- One length of an air tube on the back of a little finger. It bends the middle joint from −10 to 65° and pulls it straight again.
- Datum: the tube's axis at the front face of the mount behind; y toward the fingertip, in mm.
- Mounts: 6 thick at 19 pitch, so y −6 to 0 and 13 to 19, with 13.4 eyes.
- Length behind: TPU cuff, 12.1 bore, open at y 0, takes this part 5 deep.
- Length ahead: TPU spigot, 12 outside, 5 long, enters this part from y 19.
- Below: cloth 12.5 under the axis, which is also where the joint creases, with 1.5 mm foot plates on it. Beside each mount the plate has a ridge 3 high, which reaches 0.7 past the mount's face toward the folds.
- Air: 100 kPa, at worst 120; suction 65 kPa while a stiff hand resists.
- All joints airtight and permanent.
- 20,000 a year.

At 65° the outermost crest, 23 mm above the crease, must span 13 + 23 × 1.13 = 39 mm. Four folds with 12 mm roots, and crests of 21 mm in the middle and 19.4 mm at the ends, hold 40 mm of wall in the 13 mm between the mounts, so they mostly unfold rather than stretch.

The first and last crests are smaller because of the ridges of the feet. At 21 mm they would run into them by up to 0.17 mm when the finger is straight: they would hang to 2 mm above the cloth and begin 0.53 mm from the mounts, where the ridges are 3 mm high and end at 0.7 mm. At 19.4 mm the middle of the crest's arc lies 0.925 mm beyond the ridge's edge and 0.9 mm above it, so its outer radius of 1.1 mm clears the edge by √(0.925² + 0.9²) − 1.1 = 0.19 mm. The price is about a tenth of the thrust in these two folds, as their mean diameter falls from 16.5 to 15.7 mm.

The material is polyether TPU of 85 Shore A, at 15 to 18 MPa. A stiffer grade eats the thrust; a softer one, by my estimate, folds flat under suction. It welds to its neighbours: a 12 mm spigot behind and a cuff of 12.1 mm bore ahead, with 0.05 mm a side for the weld. The cuff's 13.3 mm outside fits the mount's eye.

For injection moulding the wall is 0.6 mm and the fold radii 0.8 mm, which leaves about 1 mm of steel between folds. The core swells to 19.8 mm behind a 10.8 mm bore, and slicing it would not free it, as each slice is still 18.2 or 19.8 mm wide. So the part must stretch to come off: by 19.8 / 10.8, or 83%, at the roots and 64% at the cuff. This TPU breaks only at several times that, so air let in under the part can lift it off a core that is held at the cuff's end; the spigot then comes off first, unstretched. How much of the stretch stays in the roots and the cuff must be tried before the mould is ordered.

CAD program (build123d, mm):

```python
"""Short bellows."""

import math
from build123d import *

MOUNT_T = 6
PLAY = 0.1
GROOVE_Y = 2
BEAD_D = 14.5
BEAD_T = 2.3
CREST_D, ROOT_D, FOLDS, BELLOWS_L = 21, 12, 4, 13
END_CREST_D = 19.4  # a group's first and last crest clear the ridges of the feet
BELLOWS_WALL, CREST_R, NOSE_D = 0.6, 0.8, 10  # crests and roots have this radius in the middle of the wall
LAP_L = 5
SEAT_GAP = 0.05
SPIGOT_CHAMFER = 0.1
CUFF_D = ROOT_D + 2 * (SEAT_GAP + BELLOWS_WALL)
PITCH = MOUNT_T + BELLOWS_L


def bellows_skin(groups, closed=False, inside=False, past=0):
    """The solid within the outer or the inner face of a length: spigot, groups of folds with a neck between them, and a cuff or a solid bead.
    Along y from the first root; its open ends run on by past."""
    pitch, out = BELLOWS_L / FOLDS, BELLOWS_WALL * (-0.5 if inside else 0.5)
    root = (ROOT_D - BELLOWS_WALL) / 2 + CREST_R  # the centres of the roots' arcs
    spigot, cuff, nose = ((diameter - BELLOWS_WALL) / 2 + out for diameter in (ROOT_D, CUFF_D, NOSE_D))
    last = groups * PITCH - MOUNT_T
    with BuildPart() as skin:
        with BuildSketch():
            with BuildLine():
                Polyline((spigot, 0), (spigot, -LAP_L - past), (0, -LAP_L - past))
                for y, k in ((group * PITCH + k * pitch, k) for group in range(groups) for k in range(FOLDS)):
                    crest = ((END_CREST_D if k in (0, FOLDS - 1) else CREST_D) - BELLOWS_WALL) / 2 - CREST_R  # the centre of this crest's arc
                    turn = 90 - math.degrees(math.atan2(pitch / 2, crest - root) - math.asin(2 * CREST_R / math.hypot(pitch / 2, crest - root)))
                    rise = CenterArc((root, y), CREST_R - out, 180, -turn)
                    top = CenterArc((crest, y + pitch / 2), CREST_R + out, -turn, 2 * turn)
                    fall = CenterArc((root, y + pitch), CREST_R - out, 180 + turn, -turn)
                    Line(rise @ 1, top @ 0)
                    Line(top @ 1, fall @ 0)
                for group in range(1, groups):
                    a = CenterArc((root, group * PITCH - MOUNT_T), CREST_R - out, 180, -45) @ 1
                    b = CenterArc((root, group * PITCH), CREST_R - out, 180, 45) @ 1
                    Polyline(a, (cuff, a.Y + cuff - a.X), (cuff, b.Y - cuff + b.X), b)
                if closed:
                    bead, slope = last + MOUNT_T / 2 + GROOVE_Y + PLAY, last + out / 3
                    Polyline((spigot, last), (spigot, slope + 0.2), (nose, slope + 0.2 + spigot - nose), (nose, bead))
                    if inside:
                        Polyline((nose, bead), (0, bead), (0, -LAP_L - past))
                    else:
                        rim = CenterArc(((BEAD_D - BEAD_T) / 2, bead + BEAD_T / 2), BEAD_T / 2, -90, 180)
                        Line((nose, bead), rim @ 0)
                        Polyline(rim @ 1, (0, bead + BEAD_T), (0, -LAP_L - past))
                else:
                    a, end = CenterArc((root, last), CREST_R - out, 180, -45) @ 1, groups * PITCH + past
                    Polyline(a, (cuff, a.Y + cuff - a.X), (cuff, end), (0, end), (0, -LAP_L - past))
            make_face()
        revolve(axis=Axis.Y)
    return skin.part


groups = 1
closed = False

with BuildPart() as bellows:
    add(bellows_skin(groups, closed))
    chamfer(bellows.faces().sort_by(Axis.Y)[0].outer_wire().edges(), SPIGOT_CHAMFER)
    add(bellows_skin(groups, closed, inside=True, past=1), mode=Mode.SUBTRACT)

result = bellows.part
```
